A strain wave gear in a robot's wrist joint needs a spacer that holds its output bearing square and central to its toothed ring, and keeps the grease in. Measure z from the toothed ring's front face, toward the output.

- Toothed ring: 60 mm outside, reaching back from z = 0, free for 4.5 mm.
- Output bearing: 62 mm outside, its rear face at z = 21.5.
- Both should be centred within about 0.01 mm.
- Flexible cup turning inside: 43.2 mm across its teeth.
- Twelve M3 screws on a 54 mm circle, the first at 15°, pass through and clamp the whole stack.
- Six M3 cap screws on a 70 mm circle, heads 5.5 mm across and reaching up to z = −1.5, are driven past the outside.
- Load: 40 N m tilting the bearing.
- Three per robot, 1200 a year.

Everything about this ring is round and coaxial, so it is turned from 6061 and then drilled. The body is 21.5 mm long between its faces, with a thin lip 2 mm long at each end. One lip is bored 60.01 mm for the toothed ring, the other 62.01 mm for the bearing.

The outside is 64 mm. That leaves 0.25 mm beside the neighbouring screw heads and still gives the bearing's lip a 1 mm wall. The 45 mm bore clears the cup by 0.9 mm.

Grease could creep out along both clamped faces, so each has a groove 0.6 mm deep for a 0.8 mm O-ring. The groove lies between the bore and the screw holes, with 0.8 mm of land on either side.

The tilting load adds about 4×40 / (12×0.054) = 250 N to the worst screw, which is little for a tightened M3.

The part in CadQuery (millimetres):

```python
"""Gear housing 17. The toothed ring's front face, z = 0 in the brief, lies at z = 11.5 here; the output is toward +z in both."""

import cadquery as cq

PILOT = 2
GEAR_FIT = 0.01  # H6/h5 at each pilot that centres the strain wave set
O_RING, O_GROOVE_W, O_GROOVE = 0.8, 1.2, 0.6  # the cord is squeezed by a quarter and fills 70% of its groove
CLEARANCE = {2: 2.4, 2.5: 2.9, 3: 3.4, 4: 4.5, 5: 5.5, 6: 6.6, 8: 9}

flange_t = 7
spline_d, spline_w, pitch_d, cup_l = 60, 6.5, 43.2, 21.5
gear_screws, gear_d, roller_d = (3, 40, 12, 54), 64, 62
o_ring = 47
edge = 0.3

# The stations of the stack. z = 0 is the mounting face, and the output lies toward +z.
spline_z = flange_t - PILOT
rear = spline_z + spline_w
cup_z = rear + cup_l
grease_d = round(pitch_d) + 2


def o_ring_groove(z):
    return (
        cq.Workplane("XY", origin=(0, 0, z - O_GROOVE / 2))
        .circle((o_ring + O_RING + O_GROOVE_W) / 2)
        .circle((o_ring + O_RING - O_GROOVE_W) / 2)
        .extrude(O_GROOVE)
    )


# The turned body, with a pilot bore at each end
housing = (
    cq.Workplane("XY", origin=(0, 0, rear - PILOT))
    .circle(gear_d / 2)
    .extrude(cup_l + 2 * PILOT)
    .faces("<Z").workplane().hole(spline_d + GEAR_FIT, PILOT)
    .faces(">Z").workplane().hole(roller_d + GEAR_FIT, PILOT)
    .faces("<Z or >Z").edges().chamfer(edge)
    .faces(">Z").workplane(offset=-PILOT).hole(grease_d)
)

# The grooves that seal the grease room inside its screws: before the circular spline, and under the output bearing
for z in (rear + O_GROOVE / 2, cup_z - O_GROOVE / 2):
    housing = housing.cut(o_ring_groove(z))

# Clearance holes for the gear screws
screw_m, _, screw_count, screw_pcd = gear_screws
housing = (
    housing.faces(">Z").workplane(offset=-PILOT)
    .polarArray(screw_pcd / 2, 180 / screw_count, 360, screw_count)
    .hole(CLEARANCE[screw_m])
)

result = housing
```
